- Job: weatherproof insulation over the glass-fibre rod of a 12 kV outdoor fuse cutout, earthed at mid-length and live at both ends.
- Datum: the rod's centre. The rod is 30 mm across.
- Centre sleeve: 38 mm across out to 14.5 mm each way, but for a 36 mm waist out to 13.2 mm, where the earthed clamp sits; then 34 mm across for another 5 mm. An 8 mm wide groove runs along its whole length, its floor at radius 16.3 mm.
- End caps: mouths at 143.5 mm each way, 40 mm outside, with a 34 mm bore 5 mm deep. A saddle sits in a 38 mm waist round each, from 148.8 to 179.2 mm out. Each has a 3 mm slit, 39 mm long from the mouth, its floor at radius 17.8 mm.
- Creepage from each cap to the sleeve: at least 300 mm. Impulse 85 kV.
- Silicone over the rod's exposed length: at least 3 mm. Water must not reach the rod's ends.
- Room: on one side, a live bracket stands 51 mm from the axis, from 116 mm out.
- Sun, rain, salt fog, thrown stones.
- 50,000 a year.

Between cap and sleeve there are only 129 mm of straight surface, so sheds must supply the rest of the 300 mm. Five a side at 23 mm pitch, alternately 95 and 78 mm across, give about 350 mm. The large ones pass the live bracket with 3.5 mm to spare.

Silicone stands sun and salt and does not shatter. I inject it over the rod with its fittings already crimped on, so it bonds to them and fills the cap mouths and laps the sleeve's ends, which seals the rod. The groove in the sleeve serves as a runner joining both halves, and the whole housing is one shot.

The mould parts lengthwise, so the shed faces lie along the pull. They taper from 6 mm at the root to 2.6 mm at the rim, which gives more than 3 degrees of draft a face. Roots have 2.5 mm radii and the rims are rounded. The trunk is 38 mm across, leaving 4 mm over the rod.

CAD program (CadQuery, mm):

```python
"""Housing."""

from math import tan
import cadquery as cq

SHED_D, SMALL_SHED_D, SHEDS, FIRST_SHED, SHED_PITCH = 95, 78, 5, 32, 23
SHED_ROOT, SHED_RIM = 6, 2.6
TRUNK_D, TRUNK_L, SEAM, SEAM_TURN = 38, 287, 0.2, 22
SLIT_W = 3
SLIT_L = 39
CORE_D = 30
END_CAP_T = 5
SEAL_D = 34
SEAL_L = 5
SLIT_FLOOR = 17.8
CAP_WAIST = 38
CENTRE_WAIST = 36
CENTRE_L = 29
RUNNER_W = 8
RUNNER_FLOOR = 16.3


def rounded(plane, points, out=0):
    """A line through corners (x, y, radius) between two plain ends, moved out to its right."""
    corners = [cq.Vector(*point[:2]) for point in points]
    ways = [(b - a).normalized() for a, b in zip(corners, corners[1:])]
    sides = [cq.Vector(way.y, -way.x) * out for way in ways]
    at = corners[0] + sides[0]
    line = cq.Workplane(plane).moveTo(at.x, at.y)
    for i in range(1, len(points) - 1):
        come, go = ways[i - 1], ways[i]
        cut = points[i][2] * tan(come.getAngle(go) / 2)
        a = corners[i] - come * cut + sides[i - 1]
        b = corners[i] + go * cut + sides[i]
        line = line.lineTo(a.x, a.y).tangentArcPoint((b.x, b.y), relative=False)
    at = corners[-1] + sides[-1]
    return line.lineTo(at.x, at.y)


def groove(d, floor, width, length):
    """The room of a lengthwise groove on the -y side of a fitting."""
    room = cq.Workplane("XZ", origin=(0, -floor, 0)).slot2D(2 * length, width, 90).extrude(END_CAP_T)
    return room.intersect(cq.Workplane("XY").circle(d / 2).extrude(length))


r, start, end = TRUNK_D / 2, CENTRE_L / 2, TRUNK_L / 2
skin = [(r, start)]
for k in range(SHEDS):
    rim, z = (SMALL_SHED_D if k % 2 else SHED_D) / 2, FIRST_SHED + k * SHED_PITCH
    skin += [(r, z - SHED_ROOT / 2, 2.5), (rim, z - SHED_RIM / 2, 1.2), (rim, z + SHED_RIM / 2, 1.2), (r, z + SHED_ROOT / 2, 2.5)]
skin.append((r, end))

# vulcanised into the cap's mouth and over the sleeve's end, it seals the rod
body = (
    rounded("XZ", skin)
    .lineTo(SEAL_D / 2, end)
    .lineTo(SEAL_D / 2, end + SEAL_L)
    .lineTo(CORE_D / 2, end + SEAL_L)
    .lineTo(CORE_D / 2, start + SEAL_L)
    .lineTo(SEAL_D / 2, start + SEAL_L)
    .lineTo(SEAL_D / 2, start)
    .close()
    .revolve(360, (0, 0, 0), (0, 1, 0))
)

# the mould's seam
seam = (
    rounded("YZ", skin, SEAM)
    .lineTo(r - SEAM, end)
    .lineTo(r - SEAM, start)
    .close()
    .extrude(SEAM, both=True)
)

# it fills the fittings' grooves
runner = groove(CENTRE_WAIST - 0.2, RUNNER_FLOOR, RUNNER_W, CENTRE_L).rotate((0, 0, 0), (0, 0, 1), SEAM_TURN)
slit = groove(CAP_WAIST - 0.2, SLIT_FLOOR, SLIT_W, SLIT_L).translate((0, 0, end))

result = body.union(seam).union(runner).union(slit).mirror("XY", union=True).clean()
```
